A crawler's camera rides on a parallelogram. This link is the driven one, one on each side of the body.

Requirements, measured from the lift shaft's axis and the body's side face:

- The 12 mm shaft ends in a 7.94 mm square, its corners turned to 10.8 mm across, from 2.5 to 9.2 mm outside the side face, with an M4 thread in its end for a screw and a 12 mm washer. Two flats lie along the line between the pivots.
- The far pivot is 200 mm away: a plastic bush, 10.05 mm outside and 6.8 mm long, pressed in.
- A slip clutch limits the shaft to 17 N m. Assume that one link may take it all.
- The link swings 65 degrees past a wheel whose inner face is 20.5 mm from the side face. Screw heads must clear it too.
- A ledge of the body lies under the link, 11 mm below the shaft's axis. The parallelogram's other link, 16 mm wide, swings in the same plane; the two centre lines come within 21.5 mm.
- Sewage and knocks.
- 400 pieces a year.

At 17 N m the square hole is the critical place. In a 7 mm thick link the shaft's 6.7 mm long square bears on half of each of four faces, 3.66 mm wide up to the turned corner: 17,000 / (4 x 24.5 x 2.44) = 71 MPa on average, which 6061-T6 carries. So the link is milled from flat bar and the 8 mm square is broached. Then it is anodised, as bare aluminium pits in sewage.

The drive end is 18 mm wide and the far end 16 mm. The extra width leaves 3.3 mm of metal outside the square's corners. Bending across the square is 17,000 / 345 mm³ = 49 MPa. The drive end clears the ledge by 2 mm and the other link by 4.5 mm.

The link is 0.3 mm thicker than the square is long, so the end washer clamps the link and not the shaft. Its outer face lies 9.5 mm from the body, which leaves 11 mm to the wheel for the screw heads. The far eye is a plain 10 mm bore with a small lead-in for the bush.

The part in OpenSCAD (millimetres):

```openscad
/* Lower link. The origin is on the lift shaft's axis, in the link's inner face, 2.5 mm outside the body's side face; x runs to the far pivot, z away from the body. */

$fn = 96;

LINK_L = 200;
LINK_W = 16;
LINK_T = 7;
LIFT_SQUARE = 8;
PIN_D = 8;

eps = 0.01;


// The outline round two circles.
module racetrack(a, b, radius_a, radius_b) {
    hull() {
        translate(a) circle(radius_a);
        translate(b) circle(radius_b);
    }
}


// A round hole up from z = 0, with a lead-in chamfer at its mouth.
module seat(d, depth, lead = 0.5) {
    rotate_extrude()
        polygon([
            [0, -eps],
            [d / 2 + lead + eps, -eps],
            [d / 2, lead],
            [d / 2, depth + eps],
            [0, depth + eps]
        ]);
}


module link() {
    difference() {
        linear_extrude(LINK_T)
            racetrack([0, 0], [LINK_L, 0], LINK_W / 2 + 1, LINK_W / 2);
        translate([LINK_L, 0, 0])
            seat(PIN_D + 2, LINK_T, lead = 0.3);
        translate([0, 0, -eps])
            linear_extrude(LINK_T + 2 * eps)
                square(LIFT_SQUARE, center = true);
    }
}

link();
```
